The pilot's camera of a small quadcopter hangs between two side supports, each on its own standoff at the nose. This is the left one. Datum: standoff axis, halfway up; +x to the craft's left, +y aft, sizes in mm.

- The standoff is a hexagon, 3.5 across flats, between two plates 19 apart.
- The camera's side face lies at x = −5.5, with its M2 pivot thread, 3.6 deep, at y = 5.8, z = 0.
- The case is 14 square and its back lies 2 behind the pivot. Only the outer 1.5 of that back may be touched, as a circuit board covers the rest.
- An M2 × 6 screw with a wave washer (5 across, 0.5 high) presses with 12 N and holds the tilt by friction.
- Tilt runs from level to at least 25° up, with a stop at each end.
- The camera weighs 3.2 g and sees 300 m/s² in a hard landing.
- 3,000 a year; no rubbery filament is available.

Loads are tiny: 3.2 g at 300 m/s² is about 1 N. A PETG print does the job, made upright without supports.

A sleeve 7.4 mm across slides over the standoff. Its 4.3 mm bore clears the hexagon's 4.04 mm corners. At 19 mm tall it fills the space between the plates, so it cannot move up or down, and the camera screwed across to the opposite support keeps it from swinging round.

The cheek beside the camera is 2.5 mm thick. With the 0.5 mm washer, that leaves 3 mm of the screw in the camera's 3.6 mm thread. The outer face is cut back round the pivot, to give the washer a flat seat.

A rib on the inner face reaches 1.2 mm inward behind the camera's back, within the 1.5 mm that may be touched. It has two faces, one upright and one leaning 30°, so the same rib stops the camera at level and at 30° up.

The model, in build123d:

```python
"""Camera cheek left. About its standoff; z = 0 is the height of the camera's pivot."""

from math import cos, radians, sin, tan
from build123d import *

DUCT_H = 19
POST_X, POST_Y = 12.5, -67.5  # camera posts
CLEAR_D = 2.2
WASHER_D = 5
POST_BORE = 4.3
CAMERA_W = 14
CAMERA_Y = -61.7
CAMERA_BACK = 2
CAMERA_TILT_MOST = 30
CHEEK_D, CHEEK_T, CHEEK_BACK = 7.4, 2.5, 5.5
STOP_W, STOP_L = 1.2, 5
HANGING = (Align.CENTER, Align.CENTER, Align.MAX)


def polar(r, angle, x=0, y=0):
    return x + r * cos(radians(angle)), y + r * sin(radians(angle))


def rounded(points, radius):
    """A polygon with round corners."""
    face = Face(Wire.make_polygon(points))
    face = face if face.normal_at().Z > 0 else -face
    return face.fillet_2d(radius, face.vertices())


inner, pivot = CAMERA_W / 2 - POST_X, CAMERA_Y - POST_Y
outer, back = inner + CHEEK_T, pivot + CHEEK_BACK
with BuildPart() as cheek:
    with BuildSketch():
        Circle(CHEEK_D / 2)
        add(rounded([(inner, back), (inner, 1.5), (-2, -2), (1.5, 2), (outer, pivot - WASHER_D / 2 - 0.5), (outer, back)], 0.6))
    extrude(amount=DUCT_H / 2, both=True)
    with BuildSketch(Plane.YZ.offset(inner - STOP_W)):  # the camera's back meets this rib at both ends of its tilt
        kink = (pivot + CAMERA_BACK, -CAMERA_BACK * tan(radians(CAMERA_TILT_MOST / 2)))
        top = polar(STOP_L, 90 - CAMERA_TILT_MOST, *kink)
        Polygon(kink, (kink[0], -DUCT_H / 2), (back, -DUCT_H / 2), (back, top[1]), top, align=None)
    extrude(amount=STOP_W + 1)
    Hole(POST_BORE / 2)
    with Locations(Plane.YZ.offset(outer)), Locations((pivot, 0)):
        Cylinder(CLEAR_D / 2, CHEEK_T, align=HANGING, mode=Mode.SUBTRACT)

result = cheek.part
```
